A freezer's control console is a folded skin, open at both ends, that hinges up off a deck. This part closes the left end.

Measure y back from the cabinet's front, z up from the deck's top, and x to the right from the chest's right face.

- Skin, outer profile (y, z): up the back from z = 67 to (383, 102), then (175, 102), (0, 68), (0, 18), (16, 18), then down to z = 1. Outside corner radii: 3.2 at the first and fourth points, 6.2 at the second and third.
- The skin's left edge is at x = 2.2.
- Behind the skin a fixed hood stands at y = 386; the console hinges at the hood's top edge. A sponge seal on the hood closes the gap to the skin from z = 70 to 80.
- The freezer's lid swings past at x = -3 and must not touch.
- Shut, the 4 kg console rests on the deck, which is painted steel. It is opened for service only.
- Electronics inside: no gaps for fingers or spills.
- Yearly need: 400.

The end has to close the skin, look continuous with it and give the console something to stand on. I use the common 1.2 mm DC01 sheet, laser cut and folded once, then welded to the skin and powder coated.

The plate follows the skin's outer profile, corner radii included, and covers the skin's cut edge. The weld then runs along an outside corner, where it can be dressed smooth. The plate lies between x = 1 and 2.2, which leaves 4 mm to the lid.

Along the bottom a foot, 15 mm wide, folds inward and lies on the deck from y = 20 to 383. A bare cut edge would scrape the deck's paint each time the console came down; the foot spreads the weight over a flat face and stiffens the plate. It turns inward because the lid's gap is on the other side.

The foot runs right to the plate's back edge: if it stopped 2 mm short, a notch 2.5 mm high would let spills in at the deck. In front it can't reach the plate's edge, because the skin comes down to z = 1 there, lower than the foot's top. That leaves a notch 4 mm long and 2.5 mm high, which is filled with silicone sealant after coating, flush with the foot's underside.

Spills can also get in at the back. Below the skin's back edge the plate runs on down at y = 383, and a slot 3 mm wide stays open between it and the hood, from the deck up to the seal. I ask the hood's designer for a strip of the same sponge, 4 mm thick, 10 mm wide and 70 mm long, glued down the hood from the seal to the deck with its left side at x = 1. The shut plate's edge then presses 1 mm into it. Until the strip is there, the slot lets spills in.

CAD program (CadQuery, mm):

```python
"""Console left.

x runs from the chest's left end and z from the room's floor:
the brief's zeros lie at x = 1530 and z = 825. y is the same.
"""

import cadquery as cq

CHEST = 1530
BOTTOM = 25  # the cabinet's ground clearance
RIM = BOTTOM + 800
TOP = RIM + 102
SHEET = 1.2
FOOT_FLANGE = 15
BEND = 2 * SHEET  # outer radius of a fold
LID_Z = RIM + 18
NOSE_H = 50
SLOPE_RUN = 175
EDGE_R, NOSE_R = 2, 5
HOOD_Y = 386
SEAM = 3
CONSOLE_X = CHEST + 1
CONSOLE_BACK = HOOD_Y - SEAM
RECESS = 16

CONSOLE_EDGE = [(CONSOLE_BACK, TOP, EDGE_R), (SLOPE_RUN, TOP, NOSE_R), (0, LID_Z + NOSE_H, NOSE_R), (0, LID_Z, EDGE_R), (RECESS, LID_Z, SHEET)]
face = CONSOLE_X

# side sheet
edge = [(y, z, r + SHEET) for y, z, r in CONSOLE_EDGE[:-1]] + CONSOLE_EDGE[-1:]
side = (
    cq.Workplane("YZ", origin=(face, 0, 0))
    .polyline([(y, z) for y, z, r in edge] + [(RECESS, RIM + BEND + 0.1), (CONSOLE_BACK, RIM + BEND + 0.1)])
    .close()
    .extrude(SHEET)
)
for y, z, r in edge:
    side = side.edges(cq.selectors.NearestToPointSelector((face + SHEET / 2, y, z))).fillet(r)

# folded foot
foot_start, foot_end = RECESS + 4, CONSOLE_BACK  # in front it clears the skin, and sealant fills the notch
foot_middle = (foot_start + foot_end) / 2
foot = (
    cq.Workplane("XZ", origin=(0, foot_start, 0))
    .polyline([
        (face, RIM),
        (face + FOOT_FLANGE, RIM),
        (face + FOOT_FLANGE, RIM + SHEET),
        (face + SHEET, RIM + SHEET),
        (face + SHEET, RIM + 10),
        (face, RIM + 10),
    ])
    .close()
    .extrude(foot_start - foot_end)
    .edges(cq.selectors.NearestToPointSelector((face, foot_middle, RIM)))
    .fillet(BEND)
    .edges(cq.selectors.NearestToPointSelector((face + SHEET, foot_middle, RIM + SHEET)))
    .fillet(BEND - SHEET)
)

result = side.union(foot)
```
